This part ends the body of a folding camera aircraft and carries its rear wing pivot, fins, motor and skid. Distances run aft from the hull's end and up from its underside.

- Hull: 92 × 52 mm outside, corners 7 mm, wall 1.2 mm, bonded. Inside, tray rails 1.5 mm wide at ±37.5 mm reach 3.5 mm up, and 1.2 mm ledges, 71 mm apart, carry the deck 50 mm up.
- Wing pivot: vertical axis 42 mm aft; flange 76 × 4 mm below, its upper face 0.5 mm up, four M4 on 64 mm; its 51 mm body rises inside.
- Two fins: axes 84 mm aft, 26 mm up, 47.5 mm out, dipping 4° outward. Each has two 7 mm bushes, a 14 mm spring coil and 90° of travel, ended by a 4.5 mm lug at 12.75 mm radius.
- Motor plate: 106 mm aft; M3 at ±38 mm, 8 and 44 mm up.
- Skid: tenon 14 × 5 × 12 mm, 94 mm aft, with a 23 × 20 mm flange under the floor; 40 N up, 20 N sideways, at its foot 35 mm down.
- Deck: 78 × 2 mm, flush, ending 96 mm aft; M2 at ±32 mm, 6 mm forward and 91 mm aft.
- Light, and drained of rain.
- 200 a year.

Seats face down, up, aft and to both sides, with curved grooves among them. A mould would need slides all round for 200 pieces a year, so the frame is sintered from PA12 in one piece.

The shell is 1.3 mm thick to keep the tail light, and material is added only at the loads. A 12 mm spigot enters the hull. The pivot's four screws get 11 mm bosses around a 54 mm well.

The skid's push would bend so thin a floor. Two ribs, 3 and 2 mm thick, take it to the side walls, and a 5 mm keel ties the socket to the pivot's seat. A drain hole lies on each side between the ribs. These two can't empty the floor round the pivot's seat, where rain would stand 1.9 mm deep, up to the spigot's sill. So that floor has four more 3 mm holes, 6 and 78 mm aft and 30 mm to each side.

Each fin has a 16 mm pocket for its spring and a groove 0.5 mm wider than the lug, whose ends are the stops. Sintered bores come out tight, so both bush seats are reamed in line to 6.95 mm.

The part in CadQuery (millimetres):

```python
"""Tail frame. X points forward, Y to the left and Z up; the hull's end lies at x = -600 and its underside at z = 35."""

import math
import cadquery as cq

HULL_END = -600
TAIL_X = -706
HALF, BELLY, DECK, CORNER = 46, 35, 87, 7
REAR_FACE = BELLY - 3.5
HULL_WALL = 1.2
TAIL_WALL = 1.3
BOND = 0.15
BAND_LEAD_IN = 0.5
DECK_T = 2
DECK_HALF = 39
OPENING_HALF = 35.5
DECK_END = -696
RAIL_Y = 37.5
RAIL_W = 1.5
RAIL_TOP = 38.5
WINDOW_HALF, WINDOW_LOW, WINDOW_HIGH, SPIGOT = 42.7, 40.2, 82.5, 12
LID_SCREW_Y = 32
LID_BOSS = 7
INSERT_HOLE, INSERT_DEEP = 3, 5.5
TAIL_SCREW_XS = [HULL_END + SPIGOT / 2, DECK_END + 5]
TAIL_SKID_X = -694
TAIL_SKID_L = 22
TAIL_SKID_T = 5
TENON_L = 14
TENON_H = 12
SKID_RIBS, SKID_RIB_END = (3, 2), 7  # the floor's ribs behind and before the tail skid: their thicknesses, and their height at the side walls
DRAIN_D = 3
REAR_X = -642
FLANGE_R = 38
FLANGE_T = 4
FLANGE_PCD = 64
WELL_R = 27
FIN_X, FIN_Y, FIN_Z, FIN_CANT = -684, 47.5, 61, 4
FIN_ROOT_R = 17
FIN_POCKET_D = 16
FIN_POCKET = 13
FIN_BOSS = 23
FIN_SEAT = 6.95
FIN_STOP_R, FIN_STOP_W, FIN_STOP_AT, FIN_STOP_ARC, FIN_FOLD = 12.75, 4.5, -33, 24, 90
FIN_WIRE = 1
FIN_COIL_R = 6.5
FIN_COIL_BEND = 2.4
FIN_LEG_R = math.hypot(FIN_COIL_R, FIN_COIL_BEND)
MOUNT_SCREWS = [(y, z) for y in (-38, 38) for z in (BELLY + 8, DECK - 8)]


def polar(r, angle):
    return r * math.cos(math.radians(angle)), r * math.sin(math.radians(angle))


def turned(points):
    """A solid of revolution about Z from its (radius, height) corners."""
    return cq.Workplane("XZ").polyline(points).close().revolve(360, (0, 0, 0), (0, 1, 0))


def rounded_rect(width, height, radius, z):
    return cq.Sketch().rect(width, height).vertices().fillet(radius).reset().moved(cq.Location((0, z, 0)))


def prism(section, x, length):
    return cq.Workplane("YZ", origin=(x, 0, 0)).placeSketch(section).extrude(length)


def body_section(inset=0.0):
    return rounded_rect(2 * (HALF - inset), DECK - BELLY - 2 * inset, CORNER - inset, (BELLY + DECK) / 2)


def hull_room(play=0.0):
    """The inside of the hull up to the deck, with its ledges and tray rails."""
    ledge = DECK - DECK_T
    return (
        body_section(HULL_WALL + play)
        .push([(0, ledge - HULL_WALL - play + 5)])
        .rect(2 * HALF, 10, mode="s")
        .push([(0, ledge - 5)])
        .rect(2 * (OPENING_HALF - play), 10)
        .push([(-RAIL_Y, RAIL_TOP + play - 5), (RAIL_Y, RAIL_TOP + play - 5)])
        .rect(RAIL_W + 2 * play, 10, mode="s")
        .reset()
        .clean()
    )


def frame_window():
    return (
        rounded_rect(2 * WINDOW_HALF, WINDOW_HIGH - WINDOW_LOW, 5, (WINDOW_LOW + WINDOW_HIGH) / 2)
        .push([(0, WINDOW_LOW)])
        .rect(2 * RAIL_Y - 6, 4)
        .reset()
        .clean()
    )


def hull_plug(back, front, leads=(True, True)):
    """A form that slides into the hull and is bonded there, with a lead-in at its back end, its front end or both."""
    rows = [(back, BAND_LEAD_IN), (back + 1, 0)] if leads[0] else [(back, 0)]
    rows += [(front - 1, 0), (front, BAND_LEAD_IN)] if leads[1] else [(front, 0)]
    sections = [hull_room(BOND + less).moved(cq.Location((0, 0, x))) for x, less in rows]
    return cq.Workplane("YZ").placeSketch(*sections).loft(ruled=True)


def frame_band(back, front, leads=(True, True)):
    """The spigot: a form bonded into the hull, with a window through it."""
    return hull_plug(back, front, leads).cut(prism(frame_window(), back, front - back))


def lid_bosses(x, length):
    """Two bosses, one at each side of the hull's opening."""
    return (
        cq.Workplane(origin=(0, 0, DECK - DECK_T - LID_BOSS))
        .pushPoints([(x, side * (OPENING_HALF - BOND - LID_BOSS / 2)) for side in (-1, 1)])
        .box(length, LID_BOSS, LID_BOSS, centered=(True, True, False))
    )


def insert_holes(screw_xs):
    """The holes for the M2 inserts under the deck."""
    return (
        cq.Workplane(origin=(0, 0, DECK - DECK_T))
        .pushPoints(lid_screws(screw_xs))
        .circle(INSERT_HOLE / 2)
        .extrude(-INSERT_DEEP)
    )


def fin_plane(side):
    """The face of a fin's pad, side 1 on the left: Z points out of it and Y up the fin."""
    out, down = polar(1, FIN_CANT)
    return cq.Plane(origin=(FIN_X, side * FIN_Y, FIN_Z), xDir=(-side, 0, 0), normal=(0, side * out, -down))


TAIL_DRAINS = [(x, side * y) for x, y in ((TAIL_SKID_X, HALF / 2), (REAR_X - 36, 30), (REAR_X + 36, 30))
               for side in (-1, 1)]  # between the skid's ribs, and in the four corners round the pivot's seat


def lid_screws(xs):
    return [(x, side * LID_SCREW_Y) for x in xs for side in (-1, 1)]


def stop_groove(pad, start, end, width):
    """The arched groove in a fin's pad, running clockwise from start to end, with round ends."""
    inner, outer, middle = FIN_STOP_R - width / 2, FIN_STOP_R + width / 2, (start + end) / 2

    def tip(angle, heading):
        (x, y), (dx, dy) = polar(FIN_STOP_R, angle), polar(width / 2, heading)
        return x + dx, y + dy

    return (
        cq.Workplane(pad)
        .moveTo(*polar(outer, start))
        .threePointArc(polar(outer, middle), polar(outer, end))
        .threePointArc(tip(end, end - 90), polar(inner, end))
        .threePointArc(polar(inner, middle), polar(inner, start))
        .threePointArc(tip(start, start + 90), polar(outer, start))
        .close()
        .extrude(-4.5)
    )


seat = REAR_FACE + FLANGE_T
early = math.degrees(0.25 / FIN_STOP_R)  # the groove is 0.5 wider than the lug that stops at its ends

tail = prism(body_section(), HULL_END, TAIL_X - HULL_END).cut(prism(body_section(TAIL_WALL), HULL_END, TAIL_X - HULL_END))
tail = tail.union(prism(body_section(), HULL_END, -2).cut(prism(frame_window(), HULL_END, -2)))
tail = tail.union(frame_band(HULL_END, HULL_END + SPIGOT, (False, True)))  # spigot

# ledge for the deck
tail = tail.union(
    cq.Workplane(origin=(DECK_END - 2, 0, DECK - TAIL_WALL / 2 - DECK_T - 1))
    .box(HULL_END - DECK_END + 2, 2 * DECK_HALF + 4, DECK_T + 1, centered=(False, True, False))
)
for x in TAIL_SCREW_XS:
    tail = tail.union(lid_bosses(x, LID_BOSS))
tail = tail.cut(
    cq.Workplane(origin=(DECK_END, 0, DECK - DECK_T))
    .box(HULL_END - DECK_END, 2 * DECK_HALF, DECK_T, centered=(False, True, False))
)
opening_end = TAIL_SCREW_XS[1] + LID_BOSS / 2
tail = tail.cut(
    cq.Workplane(origin=(opening_end, 0, DECK - 2 * DECK_T))
    .box(HULL_END - 2 - opening_end, 2 * OPENING_HALF, DECK_T, centered=(False, True, False))
)
tail = tail.cut(insert_holes(TAIL_SCREW_XS))

# socket of the skid
socket = cq.Workplane(origin=(TAIL_SKID_X, 0, BELLY))
tail = tail.union(socket.box(TAIL_SKID_L, TAIL_SKID_T + 4, TENON_H, centered=(True, True, False), combine=False))
tail = tail.cut(socket.box(TENON_L + 2 * BOND, TAIL_SKID_T + 2 * BOND, TENON_H, centered=(True, True, False), combine=False))

for end, thick in zip((-1, 1), SKID_RIBS):  # two ribs take its load to the side walls
    rib_x = TAIL_SKID_X + end * TAIL_SKID_L / 2
    rib = (
        cq.Workplane("YZ", origin=(rib_x, 0, 0))
        .polyline([(-HALF, BELLY), (HALF, BELLY), (HALF, BELLY + SKID_RIB_END), (HALF / 4, BELLY + TENON_H), (-HALF / 4, BELLY + TENON_H), (-HALF, BELLY + SKID_RIB_END)])
        .close()
        .extrude(-end * thick)
        .intersect(prism(body_section(TAIL_WALL / 2), rib_x, -end * thick))
    )
    tail = tail.union(rib)
tail = tail.cut(
    cq.Workplane(origin=(0, 0, BELLY)).pushPoints(TAIL_DRAINS).circle(DRAIN_D / 2).extrude(2 * TAIL_WALL)
)

# and a keel ties it to the pivot's seat
tail = tail.union(
    cq.Workplane("XZ")
    .polyline([(TAIL_SKID_X + TAIL_SKID_L / 2, BELLY + 1), (REAR_X - WELL_R, BELLY + 1), (REAR_X - WELL_R, seat + 3), (TAIL_SKID_X + TAIL_SKID_L / 2, BELLY + TENON_H)])
    .close()
    .extrude(TAIL_SKID_T / 2, both=True)
)

# seat of the rear pivot
tail = tail.union(cq.Workplane(origin=(REAR_X, 0, BELLY + 1)).circle(FLANGE_R + 1).extrude(2.5))
tail = tail.union(
    cq.Workplane(origin=(REAR_X, 0, BELLY + 1)).polarArray(FLANGE_PCD / 2, 45, 360, 4).circle(5.5).extrude(9)
)
tail = tail.cut(cq.Workplane(origin=(REAR_X, 0, seat)).circle(FLANGE_R + 0.2).extrude(-2))
tail = tail.cut(cq.Workplane(origin=(REAR_X, 0, seat)).circle(WELL_R).extrude(11))
tail = tail.cut(
    cq.Workplane(origin=(REAR_X, 0, seat)).polarArray(FLANGE_PCD / 2, 45, 360, 4).circle(2.5).extrude(8)
)  # M4 inserts

# bosses for the motor mount
tail = tail.union(
    cq.Workplane("YZ", origin=(TAIL_X, 0, 0))
    .pushPoints([(y * 1.04, z + math.copysign(1.5, z - FIN_Z)) for y, z in MOUNT_SCREWS])
    .rect(11.4, 11.4)
    .extrude(8)
    .edges("|X")
    .fillet(4.5)
)
tail = tail.cut(
    cq.Workplane("YZ", origin=(TAIL_X, 0, 0)).pushPoints(MOUNT_SCREWS).circle(2).extrude(6.5)
)  # M3 inserts

for side in (-1, 1):
    pad = fin_plane(side)
    boss = turned([(0, 0), (FIN_ROOT_R, 0), (FIN_ROOT_R, -6), (FIN_POCKET_D / 2 + 1.6, -6), (FIN_POCKET_D / 2 + 1.6, -FIN_POCKET - 5), (6, -FIN_POCKET - 5), (6, -FIN_BOSS), (0, -FIN_BOSS)])
    tail = tail.union(cq.Workplane(obj=boss.val().moved(cq.Location(pad))))
    tail = tail.cut(cq.Workplane(pad).circle(FIN_POCKET_D / 2).extrude(-FIN_POCKET))
    tail = tail.cut(cq.Workplane(pad).circle(FIN_SEAT / 2).extrude(-FIN_BOSS))
    tail = tail.cut(
        cq.Workplane(pad)
        .workplane(offset=-FIN_POCKET)
        .moveTo(0, -FIN_LEG_R)
        .circle(FIN_WIRE / 2 + 0.15)
        .extrude(-4)
    )  # the spring's fixed leg
    tail = tail.cut(
        stop_groove(pad, FIN_STOP_AT - early, FIN_STOP_AT + early - FIN_STOP_ARC - FIN_FOLD, FIN_STOP_W + 0.5)
    )

result = tail
```
